At the elbow of a welding robot, a cable sleeve 26 mm thick turns in behind the leg of a sheet-metal hood. This piece lies flat on the outside of that leg and gives the sleeve something smooth to lean on where it passes the leg's rear edge. Take the lower of two M6 screws as datum. The other M6 is 13 mm behind it and 29 mm above, and an M4 screw is 9 mm behind and 15 mm below. All three go through hood and piece together. The leg's rear edge is 20 mm behind the datum, and the sleeve's centre passes 43 mm behind it at about the same height. The sleeve swings with every elbow movement, and comes from in front of the leg when the elbow is folded. Spatter falls here. 400 a year.

What the sleeve must not meet is a cut sheet edge, so the edge is turned away from it. A flat plate of 3 mm S355MC steel, the grade for cold forming, 30 mm wide and 61 mm tall, lies on the hood's leg. A tab 24 mm long is bent outward through 90° at its rear edge, level with the sleeve.

The bend has an inside radius of 3 mm, so its outside, the side toward the sleeve, is round with a radius of 6 mm. The tab runs 6 mm beyond the bend, which carries its own cut edge 9 mm out from the plate. That keeps the edge off the sleeve only while the sleeve comes from behind. With the elbow folded, the sleeve bends forward round this edge, and a square laser cut there would chafe it. So the tab's free edge and its two ends, back to the plate, are rounded to a radius of 1.4 mm on both faces. The 3 mm sheet has room for little more: only 0.2 mm of the cut stays flat between the two. The tab's rear face stands 26 mm behind the datum. The sleeve at rest begins 30 mm behind it, so the two are 4 mm apart until the loop swings.

Two 6.6 mm holes share the hood's M6 screws. A 4.5 mm hole takes the M4, which joins bracket and hood before they go on the robot. The corners are rounded by 3 to 10 mm. It is laser-cut, rounded along the tab's edges, bent once and painted.

The part in FreeCAD (millimetres):

```python
"""Harness bracket. x is forward, y outward from the hood, z up. The datum, the lower M6, is at x 18, z 98; the hood's outside is at y 69."""

import math
import FreeCAD as App
import Part
from FreeCAD import Vector

CLEAR = {3: 3.4, 4: 4.5, 5: 5.5, 6: 6.6, 8: 9, 10: 11, 12: 13.5, 16: 18}

HOOD_Y = 66
HOOD_T = 3
HOOD_SPOTS, TIE_SPOT = [(5, 127), (18, 98)], (9, 83)
LEG_X = -2
LEG_LOW = 77
HOOD_HOLES, HOOD_LIP = [*((*s, CLEAR[6]) for s in HOOD_SPOTS), (*TIE_SPOT, CLEAR[4])], 6
BRACKET = [(LEG_X, LEG_LOW, 4), (28, LEG_LOW + 3, 10), (28, 138, 6), (LEG_X, 138, 4)]  # corners (x, z, radius)
BRACKET_Y = HOOD_Y + HOOD_T
TAB, TAB_ROUND = (89, 113), 1.4  # the sleeve bends round the tab's edge, which is rounded on both faces


def bent_tab():
    """The tab with its bend and a strip of the plate; the bend has an inside radius of one thickness."""
    z = TAB[0]
    y0, y1 = BRACKET_Y, BRACKET_Y + HOOD_T
    hinge_y = y1 + HOOD_T
    end_y = hinge_y + HOOD_LIP
    inner, outer = HOOD_T, 2 * HOOD_T
    s = math.sqrt(0.5)

    strip_out = Vector(LEG_X + HOOD_T, y0, z)
    bend_out = Vector(LEG_X, y0, z)
    tab_out = Vector(LEG_X - outer, hinge_y, z)
    end_out = Vector(LEG_X - outer, end_y, z)
    end_in = Vector(LEG_X - inner, end_y, z)
    tab_in = Vector(LEG_X - inner, hinge_y, z)
    bend_in = Vector(LEG_X, y1, z)
    strip_in = Vector(LEG_X + HOOD_T, y1, z)

    profile = Part.Wire([
        Part.LineSegment(strip_out, bend_out).toShape(),
        Part.Arc(bend_out, Vector(LEG_X - outer * s, hinge_y - outer * s, z), tab_out).toShape(),
        Part.LineSegment(tab_out, end_out).toShape(),
        Part.LineSegment(end_out, end_in).toShape(),
        Part.LineSegment(end_in, tab_in).toShape(),
        Part.Arc(tab_in, Vector(LEG_X - inner * s, hinge_y - inner * s, z), bend_in).toShape(),
        Part.LineSegment(bend_in, strip_in).toShape(),
        Part.LineSegment(strip_in, strip_out).toShape(),
    ])
    tab = Part.Face(profile).extrude(Vector(0, 0, TAB[1] - TAB[0]))

    def free_edges(shape, direction):
        return [e for e in shape.Edges
                if abs(e.CenterOfMass.y - end_y) < 1e-4
                and abs(e.tangentAt(e.FirstParameter).dot(direction)) > 0.999]

    tab = tab.makeFillet(3, free_edges(tab, Vector(1, 0, 0)))
    # From the free edge the rounding runs on along both ends
    return tab.makeFillet(TAB_ROUND, free_edges(tab, Vector(0, 0, 1)))


def plate():
    """The flat of the bracket with its rounded corners."""
    points = [Vector(x, BRACKET_Y, z) for x, z, r in BRACKET]
    flat = Part.Face(Part.makePolygon(points + points[:1])).extrude(Vector(0, HOOD_T, 0))
    for x, z, r in BRACKET:
        middle = Vector(x, BRACKET_Y + HOOD_T / 2, z)
        flat = flat.makeFillet(r, [e for e in flat.Edges if e.CenterOfMass.distanceToPoint(middle) < 1e-4])
    return flat


# The tab is rounded on a strip of the plate, and the whole plate is added after
bracket = bent_tab().fuse(plate()).removeSplitter()
for x, z, d in HOOD_HOLES:
    bracket = bracket.cut(Part.makeCylinder(d / 2, HOOD_T + 2, Vector(x, BRACKET_Y - 1, z), Vector(0, 1, 0)))

result = bracket
Part.show(result)
```
